The front cap closes a 32 mm bore cylinder and guides its 12 mm rod. Mounting face z = 0, barrel end z = 28 mm, rod leaving towards -z.

- **Rod:** a 12 x 14 x 10 bush and a snap-in 12 x 20 x 10.7 seal with wiper. Spanner flats start at z = -20 when retracted, so end before them.
- **Machine:** 30 d11 boss.
- **Barrel:** 32 mm bore, 29 x 1.5 O-ring.
- **Screws:** four on a 32.5 mm square; M6 shanks, heads 23 mm long, sunk 0.5 mm, 9.2 mm across for the outer 5 mm, then tapering over 1 mm to 8.6 mm for the rest.
- **Cushion seal:** floor at z = 31; body 25.8 mm, bead 26.8 mm at z = 32 to 34, flange 28 mm from z = 35, heel 22 mm.
- **Cushion boss:** 17.5 mm, reaching z = 16.
- **Top:** G1/8 port; 8 x 6.5 mm sleeve above a needle in a 6 mm bore, shutting on a 2 mm seat 12 mm down, fed from outside the heel.

Loads: 12 bar, 18 bar proof, 63 N sideways at the bush. Yearly need: 50,000.

The rod needs a long guide and seal, but the nose must stop before the spanner flats. I make it 18 mm long, leaving 2 mm to them. The first 10 mm is turned to 29.9 mm as the centring boss; the rest stays as cast, with draft.

The bush sits from z = -5.3 to 4.7, flush with the pocket's floor, and is pressed in from the pocket through a 20° lead-in. Ahead of it a 20 mm seat takes the rod seal, and a 22 mm groove holds its bead. About 3 mm of wall remains outside that groove.

A380 die-casting suits 50,000 a year and gives the screw seats at size. An 18 x 4 mm pocket in the mounting face removes thick metal under the port pad.

The cushion pocket is 19 mm at its mouth, to clear the boss and back the seal. Trapped air passes through a 1.6 mm drilling to the needle; the port has its own 6 mm throat.

The model, in CadQuery:

```python
"""Front cap."""

from math import radians, sqrt, tan
import cadquery as cq

BORE = 32
SCREW_SQUARE = 32.5
BOSS_D = 29.9
PORT_D = 9.73
PORT_DEPTH = 8.5
TAP_LEAD, TAP_ROOM = 2, 1.5  # a bottoming tap runs on past the full thread, and the drill past the tap
WIDTH, CAP_L, CAP_R, CAP_DRAFT, CAP_EDGE = 45, 28, 6.25, 0.8, 0.3
HOLLOW_W, WAIST_D, HOLLOW_R = 27.4, 36.8, 0.8
PAD_W, PAD_FROM, PAD_R = 30.5, 6.5, 2.5
UNDERCUT = 0.2
UNDERCUT_W = 1
UNDERCUT_ANGLE = 25
COLLAR_L, NOSE_L, NOSE_D, NOSE_DRAFT, NOSE_R = 10, 18, 28.6, 1.5, 0.8
HEAD_SEAT_D = 9.9
HEAD_SEAT_L, HEAD_SEAT_DRAFT, CLEARANCE_D, CLEARANCE_DRAFT = 23.5, 1.1, 6.5, 3  # cast to size
PORT_X, PORT_Z, PORT_MOUTH = -5.25, 19.5, 10
PORT_DRILL, PORT_DRILL_DEPTH, THROAT_D = 8.8, PORT_DEPTH + TAP_LEAD + TAP_ROOM, 6
NEEDLE_X, NEEDLE_Z, SLEEVE_MOUTH = 5.7, 13, 8.9
NEEDLE_BORE, NEEDLE_MOUTH, SEAT_D, SEAT_Y = 6, 6.5, 2, 10.5
BYPASS_D, BYPASS_AT, BYPASS_END = 1.6, (3.7, 11.4), 14.5  # from the floor of the cushion seal's seat to the room under the needle's collar
SPIGOT_D, SPIGOT_L, SPIGOT_EDGE = 31.9, 8, 0.5
RING_GROOVE_D, RING_GROOVE_W, RING_Z = 29.6, 2, 30
POCKET_D = 19
POCKET_DRAFT = 1
POCKET_R = 0.8
FRONT_FLOOR = 4.7
CUSHION_SEAT_D, CUSHION_DEPTH, CUSHION_GROOVE_D, CUSHION_GROOVE_UP = 25.8, 5, 26.8, 1
BUFFER_SEAT_D, BUFFER_SEAT_L = 29, 1
BUSH_D = 14
BUSH_Z = -5.3
LAND_D = 13
BUSH_LEAD = 1
BUSH_LEAD_ANGLE = 20
WIPER_D, WIPER_Z, BEAD_D, BEAD_Z, BEAD_W = 20, -6.3, 22, -16, 2  # seat of a 12 x 20 x 10.7 rod seal, with 0.5 behind its lips
CORING_DRAFT, CORING_R, CORING_SLANT = 1.5, 1.2, 15  # cored out, the metal round the air passages freezes without voids
PIN_CORE_D, PIN_CORE_AT, PIN_CORE_DEPTH = 3, (8.2, 16), 8
FRONT_CORE_W, FRONT_CORE_T, FRONT_CORE_Y, FRONT_CORE_DEPTH = 18, 4, 18, 7
TOP = WIDTH / 2
SPIGOT_END = CAP_L + SPIGOT_L
CUSHION_Z = SPIGOT_END - CUSHION_DEPTH
LEAD_ANGLE = 30
SLEEVE_D = 8
SLEEVE_L = 6.5
CORNERS = [(x * SCREW_SQUARE / 2, y * SCREW_SQUARE / 2) for x in (-1, 1) for y in (-1, 1)]
PORT_FACE = cq.Plane(origin=(PORT_X, TOP, PORT_Z), xDir=(1, 0, 0), normal=(0, 1, 0))
NEEDLE_FACE = cq.Plane(origin=(NEEDLE_X, TOP, NEEDLE_Z), xDir=(1, 0, 0), normal=(0, 1, 0))
SLEEVE_FLOOR = cq.Plane(origin=(NEEDLE_X, TOP - SLEEVE_L, NEEDLE_Z), xDir=(1, 0, 0), normal=(0, 1, 0))


def slope(degrees):
    return tan(radians(degrees))


def cylinder(d, start, end):
    """A round feature on the z axis."""
    return cq.Workplane("XY", origin=(0, 0, start)).circle(d / 2).extrude(end - start)


def cone(d_low, d_high, low, high):
    return cq.Workplane(obj=cq.Solid.makeCone(d_low / 2, d_high / 2, high - low, cq.Vector(0, 0, low)))


def hollow(inset):
    """The scallop between the two lower screw lobes."""
    half = HOLLOW_W / 2 + sqrt(2) * inset
    return (
        cq.Sketch()
        .polygon([(-half, -TOP), (half, -TOP), (0, half - TOP), (-half, -TOP)])
        .circle(WAIST_D / 2 - inset, mode="s")
        .vertices(">Y")
        .fillet(HOLLOW_R + inset)
        .reset()
    )


def outline(inset):
    """The lobed section of the block, drawn in by inset all round."""
    section = (
        cq.Sketch()
        .rect(WIDTH - 2 * inset, WIDTH - 2 * inset)
        .vertices()
        .fillet(CAP_R - inset)
        .reset()
    )
    for angle in (-90, 0, 90):
        section = section.face(hollow(inset), angle=angle, mode="s")
    return section


def cap_block():
    """The lobed block with its port pad."""
    block = (
        cq.Workplane("XY")
        .placeSketch(
            outline(CAP_L * slope(CAP_DRAFT)),
            outline(0).moved(cq.Location(cq.Vector(0, 0, CAP_L))),
        )
        .loft(ruled=True)
        .faces("<Z")
        .edges()
        .chamfer(CAP_EDGE)
    )
    pad_low = PAD_W / 2 - (CAP_L - PAD_FROM) * slope(CAP_DRAFT)
    pad = (
        cq.Workplane("XZ", origin=(0, TOP, 0))
        .polyline([(-PAD_W / 2, CAP_L), (-pad_low, PAD_FROM), (pad_low, PAD_FROM), (PAD_W / 2, CAP_L)])
        .close()
        .extrude(1)
        .edges("|Y")
        .edges("<Z")
        .fillet(PAD_R)
    )
    return block.union(pad)


def pocket(floor):
    """The cored room that takes the cushion boss and joins the port."""
    room = cone(POCKET_D - 2 * (CUSHION_Z - floor) * slope(POCKET_DRAFT), POCKET_D, floor, CUSHION_Z)
    return room.faces("<Z").edges().fillet(POCKET_R)


def pin_coring():
    """Beside the port, covered by the barrel's end."""
    core = cone(PIN_CORE_D - 2 * PIN_CORE_DEPTH * slope(2 * CORING_DRAFT), PIN_CORE_D, CAP_L - PIN_CORE_DEPTH, CAP_L)
    return core.translate((*PIN_CORE_AT, 0))


def front_coring():
    """A drafted blind pocket from the mounting face, under the pad. Its floor slants away from the needle, to leave the sleeve's seat a full wall."""
    depth = FRONT_CORE_DEPTH + 1
    slant = slope(CORING_SLANT)
    mouth = (
        cq.Sketch()
        .rect(FRONT_CORE_W, FRONT_CORE_T)
        .vertices()
        .fillet(CORING_R + depth * slope(CORING_DRAFT) / 2)
        .reset()
    )
    floor = cq.Plane(origin=(0, FRONT_CORE_Y, FRONT_CORE_DEPTH), xDir=(1, 0, -slant), normal=(slant, 0, 1))
    beyond = cq.Workplane(floor).rect(3 * FRONT_CORE_W, 3 * FRONT_CORE_W).extrude(2 * FRONT_CORE_W)
    return (
        cq.Workplane("XY", origin=(0, FRONT_CORE_Y, -1))
        .placeSketch(mouth)
        .extrude(depth + FRONT_CORE_W * slant, taper=CORING_DRAFT)
        .cut(beyond)
        .faces(">Z")
        .edges()
        .fillet(CORING_R / 2)
    )


def screw_hole():
    """The cored seat for a screw's head, and the hole for its shank."""
    seat = cone(HEAD_SEAT_D, HEAD_SEAT_D - 2 * HEAD_SEAT_L * slope(HEAD_SEAT_DRAFT), 0, HEAD_SEAT_L)
    shank = cone(CLEARANCE_D, CLEARANCE_D + 2 * (CAP_L - HEAD_SEAT_L) * slope(CLEARANCE_DRAFT), HEAD_SEAT_L, CAP_L)
    return seat.union(shank)


def centring_boss(height):
    """The turned boss on the mounting face, undercut at its root."""
    root_d, ramp = BOSS_D - 2 * UNDERCUT, UNDERCUT / slope(UNDERCUT_ANGLE)
    return (
        cq.Workplane("XZ")
        .polyline([
            (0, -height),
            (BOSS_D / 2, -height),
            (BOSS_D / 2, -UNDERCUT_W),
            (root_d / 2, ramp - UNDERCUT_W),
            (root_d / 2, 0),
            (0, 0),
        ])
        .close()
        .revolve(360, (0, 0, 0), (0, 1, 0))
    )


def cap(floor):
    """The cap without its nose, the coring in its mounting face, and the bores for bush and rod seal."""
    spigot = cylinder(SPIGOT_D, CAP_L, SPIGOT_END).faces(">Z").edges().chamfer(SPIGOT_EDGE)
    ring_groove = (
        cq.Workplane("XY", origin=(0, 0, RING_Z - RING_GROOVE_W / 2))
        .circle(BORE / 2)
        .circle(RING_GROOVE_D / 2)
        .extrude(RING_GROOVE_W)
    )
    body = (
        cap_block()
        .union(spigot)
        .cut(ring_groove)
        .cut(pocket(floor))
        .cut(pin_coring())
        .cut(cylinder(CUSHION_SEAT_D, CUSHION_Z, SPIGOT_END))
        .cut(cylinder(CUSHION_GROOVE_D, CUSHION_Z + CUSHION_GROOVE_UP, CUSHION_Z + CUSHION_GROOVE_UP + BEAD_W))
        .cut(cylinder(BUFFER_SEAT_D, SPIGOT_END - BUFFER_SEAT_L, SPIGOT_END))
    )
    hole = screw_hole()
    for x, y in CORNERS:
        body = body.cut(hole.translate((x, y, 0)))
    body = (
        body.copyWorkplane(cq.Workplane(PORT_FACE))
        .pushPoints([(0, 0)])
        .cskHole(PORT_D, PORT_MOUTH, 90, PORT_DEPTH + TAP_LEAD)
        .pushPoints([(0, 0)])
        .hole(PORT_DRILL, PORT_DRILL_DEPTH)
        .pushPoints([(0, 0)])
        .hole(THROAT_D, TOP)
    )
    body = (
        body.copyWorkplane(cq.Workplane(NEEDLE_FACE))
        .pushPoints([(0, 0)])
        .cskHole(SLEEVE_D, SLEEVE_MOUTH, 90, SLEEVE_L)
        .pushPoints([(0, 0)])
        .hole(SEAT_D, TOP)
    )
    body = (
        body.copyWorkplane(cq.Workplane(SLEEVE_FLOOR))
        .pushPoints([(0, 0)])
        .cskHole(NEEDLE_BORE, NEEDLE_MOUTH, 2 * LEAD_ANGLE, TOP - SLEEVE_L - SEAT_Y)
    )
    return body.cut(cylinder(BYPASS_D, BYPASS_END, CUSHION_Z).translate((*BYPASS_AT, 0)))


def nose():
    """The cast end of the front cap's nose, ahead of the turned collar."""
    end = cone(NOSE_D - 2 * (NOSE_L - COLLAR_L) * slope(NOSE_DRAFT), NOSE_D, -NOSE_L, -COLLAR_L)
    return end.faces("<Z").edges().fillet(NOSE_R)


front = (
    cap(FRONT_FLOOR)
    .union(centring_boss(COLLAR_L))
    .union(nose())
    .cut(front_coring())
    .cut(cylinder(BUSH_D, BUSH_Z, FRONT_FLOOR))
    .cut(cone(BUSH_D, BUSH_D + 2 * BUSH_LEAD * slope(BUSH_LEAD_ANGLE), FRONT_FLOOR - BUSH_LEAD, FRONT_FLOOR))
    .cut(cylinder(LAND_D, WIPER_Z, BUSH_Z))
    .cut(cylinder(WIPER_D, -NOSE_L, WIPER_Z))
    .cut(cylinder(BEAD_D, BEAD_Z, BEAD_Z + BEAD_W))
    .faces("<Z")
    .edges(cq.selectors.RadiusNthSelector(0))
    .chamfer(SPIGOT_EDGE)
)

result = front
```
